Job: the corner piece that squares up the handle of a toy grabber. A child pins it together by hand. Four per toy, so 200,000 a year.

Put the datum at the corner pin axis. The other axes, all parallel to it, lie at 8 and 16 mm along X and at 8 and 16 mm along Y. Each takes a 3.8 mm pin or axle in a 4.0 mm bore. Pins have collars 4.9 mm across, reaching 0.8 mm past the layer boundary, and snap lips 4.6 mm across that catch just inside the far face. Layers are 8 mm apart; neighbours' faces lie 4.1 mm from this piece's middle plane.

The worst-loaded one carries a shaft at X = 16 that pulls with 120 N, roughly square to X, when a child squeezes the toy's lever with 100 N, while pins hold it at X = 8 and Y = 8. Either face may end up outward.

Five pin axes on two square arms call for an L with three holes a side, sharing the corner one. Even if the whole X arm bent from the corner, 120 N × 16 mm = 1,920 N mm on a section of 66 mm³ is 29 MPa. ABS yields at about 40 MPa, and the pin at X = 8 halves the lever, which leaves 15 MPa. The arm holds, so the pins set the section: 7.8 mm square, leaving 0.2 mm to each neighbouring layer.

It is injection moulded in a two-plate tool that parts at mid-thickness. The outside drafts 1° to each face and the 4.0 mm bores open by 0.6°. Both faces have the same recess, 5.1 mm wide and 0.9 mm deep, for a collar or for lips. One piece therefore serves left and right.

Pockets 2.9 mm deep between the holes keep the walls even. The arm ends are round and the face edges have a 0.3 mm radius, since the piece sits beside the child's palm.

The model, in CadQuery:

```python
"""Angle beam."""

import math

import cadquery as cq

PITCH = 8.0
PLAY = 0.2
WIDTH = PITCH - PLAY  # a beam's square section
DRAFT, HOLE_DRAFT = 1.0, 0.6
EDGE_R = 0.3
LEAD_IN = 0.3  # the chamfer at the mouths of holes
BORE_D = 4.0
RECESS_D, RECESS_DEPTH = 5.1, 0.9  # takes a pin's collar or lips
NOTCH_LENGTH, NOTCH_WIDTH, NOTCH_DEPTH = 6.6, 1.6, 2.6
RIM, WEB, EYE_D = 1.1, 3.4, 7.0  # what the coring leaves of a beam: outer wall, middle web, ring round each hole
CORING_DEPTH = 2.9
ANGLE_HOLES = 3


def pin_hole():
    """The room of a round hole along Z, narrowest in the middle, with a chamfer, a recess and two notches at each mouth."""
    bore = cq.Workplane("XY").circle(BORE_D / 2).extrude(PITCH / 2, taper=-HOLE_DRAFT)
    lead_in = cq.Solid.makeCone(
        BORE_D / 2, BORE_D / 2 + LEAD_IN, LEAD_IN, pnt=cq.Vector(0, 0, WIDTH / 2 - RECESS_DEPTH - LEAD_IN)
    )
    recess = (
        cq.Workplane("XY", origin=(0, 0, WIDTH / 2 - RECESS_DEPTH))
        .circle(RECESS_D / 2)
        .extrude(RECESS_DEPTH + PLAY, taper=-HOLE_DRAFT)
    )
    notches = (
        cq.Workplane("XY", origin=(0, 0, WIDTH / 2 + PLAY))
        .rect(NOTCH_LENGTH, NOTCH_WIDTH)
        .extrude(-NOTCH_DEPTH - PLAY, taper=HOLE_DRAFT)
    )
    return bore.union(lead_in).union(recess).union(notches).mirror("XY", union=True)


def coring():
    """The four pockets that lie between two holes of a beam, beside its web."""
    top = cq.Workplane("XY", origin=(0, 0, WIDTH / 2))
    inner_width = WIDTH - 2 * RIM
    y = (inner_width + WEB) / 4
    eyes = (
        top.pushPoints([(PITCH / 2, 0), (-PITCH / 2, 0)])
        .circle(EYE_D / 2)
        .extrude(-CORING_DEPTH, taper=-HOLE_DRAFT)
    )
    return (
        top.pushPoints([(0, y), (0, -y)])
        .rect(PITCH, (inner_width - WEB) / 2)
        .extrude(-CORING_DEPTH, taper=HOLE_DRAFT)
        .cut(eyes)
        .mirror("XY", union=True)
    )


def outline(width, z=0):
    """The outline of two round-ended arms, along X and Y, that start from a common hole at the origin."""
    r = width / 2
    end = (ANGLE_HOLES - 1) * PITCH
    return (
        cq.Workplane("XY", origin=(0, 0, z))
        .moveTo(0, -r)
        .lineTo(end, -r)
        .threePointArc((end + r, 0), (end, r))
        .lineTo(r, r)
        .lineTo(r, end)
        .threePointArc((0, end + r), (-r, end))
        .lineTo(-r, 0)
        .threePointArc((-r * math.sqrt(0.5), -r * math.sqrt(0.5)), (0, -r))
        .close()
    )


def beam():
    """A beam whose two arms start from a common hole at the origin."""
    holes = [
        cq.Location((0, 0, 0), (0, 0, 1), turn) * cq.Location((k * PITCH, 0, 0))
        for turn in (0, 90)
        for k in range(1, ANGLE_HOLES)
    ]

    room, pockets = pin_hole(), coring()
    rooms = room
    for hole in holes:
        rooms = rooms.union(room.val().moved(hole))
    inside = outline(WIDTH - 2 * RIM).extrude(WIDTH, both=True)
    rooms = rooms.intersect(inside)

    # the lower half keeps a sharp inner corner, the upper half a rounded one
    shrink = WIDTH / 2 * math.tan(math.radians(DRAFT))
    lower = cq.Solid.makeLoft(
        [outline(WIDTH - 2 * shrink, -WIDTH / 2).val(), outline(WIDTH).val()], True
    )
    part = (
        outline(WIDTH)
        .extrude(WIDTH / 2, taper=DRAFT)
        .union(lower)
        .faces("<Z or >Z")
        .edges()
        .fillet(EDGE_R)
        .cut(rooms)
    )
    for hole in holes:
        part = part.cut(pockets.val().moved(hole * cq.Location((-PITCH / 2, 0, 0))))
    return part


result = beam()
```
